Each side of a robot's upper arm needs a pad that ends the shoulder's swing. Use u along the arm from the shoulder's axis and w across it. The pad lies on an aluminium side plate whose outer face is 16 mm from the arm's middle; the fixed upright beside it begins at 22.5 mm.

Raised, the edge at w = -1 must meet a 6 mm brass sleeve at u = 75, which reaches in to 16.5 mm from the middle. Lowered, the edge at w = -26 must land on a platform's edge at u = 54.5. Holes for 3 mm wood screws wait at u = 65, 95 and 125, and 3 mm pins stand 2 mm out of the plate at 75 and 115, all at w = -8.

The shoulder stalls at 6.6 N m, and on the way down the weight of arm and can adds up to 3.3 N m; both pads share the load. Twenty a year, the same for left and right if you can.

The lowered stop loads it most: 6.6 N m from the motor and up to 3.3 N m from the weight, at 54.5 mm, make 182 N, or 91 N a pad. Plywood bears that on its edge and is kind to the platform.

It is a routed rectangle, 96 by 25 mm, whose two long edges are the two stops. At 4 mm thick it overlaps the brass sleeve by 3.5 mm and still passes the upright with 2.5 mm to spare. A raised screw head would use up that gap, so the three screw holes are countersunk.

Two 3.4 mm holes clear the ends of the pins. The pad runs from u = 47 to 143, so all five holes lie evenly about its middle; turned end for end, it fits the other side with its countersinks still outward.

CAD program (OpenSCAD, mm):

```openscad
// Doubler.

$fn = 96;

PLY = 4;
M3_CLEAR = 3.4;
WOOD_COUNTERSINK = 6;
DOUBLER_U = [47, 143];
DOUBLER_W = [-26, -1];
ARM_SCREWS = [for (u = [65, 95, 125]) [u, -8]];
SPLICE_DOWELS = [for (u = [75, 115]) [u, -8]];
eps = 0.01;

module hole() {
    translate([0, 0, -eps])
        cylinder(h = PLY + 2 * eps, d = M3_CLEAR);
}

module countersunk_hole() {
    hole();
    // 90 degree cone, its tip inside the hole
    translate([0, 0, PLY - WOOD_COUNTERSINK / 2])
        cylinder(h = WOOD_COUNTERSINK / 2 + eps, r1 = 0, r2 = WOOD_COUNTERSINK / 2 + eps);
}

module doubler() {
    difference() {
        translate([DOUBLER_U[0], DOUBLER_W[0], 0])
            cube([DOUBLER_U[1] - DOUBLER_U[0], DOUBLER_W[1] - DOUBLER_W[0], PLY]);
        for (p = ARM_SCREWS)
            translate(p) countersunk_hole();
        for (p = SPLICE_DOWELS)
            translate(p) hole();
    }
}

doubler();
```
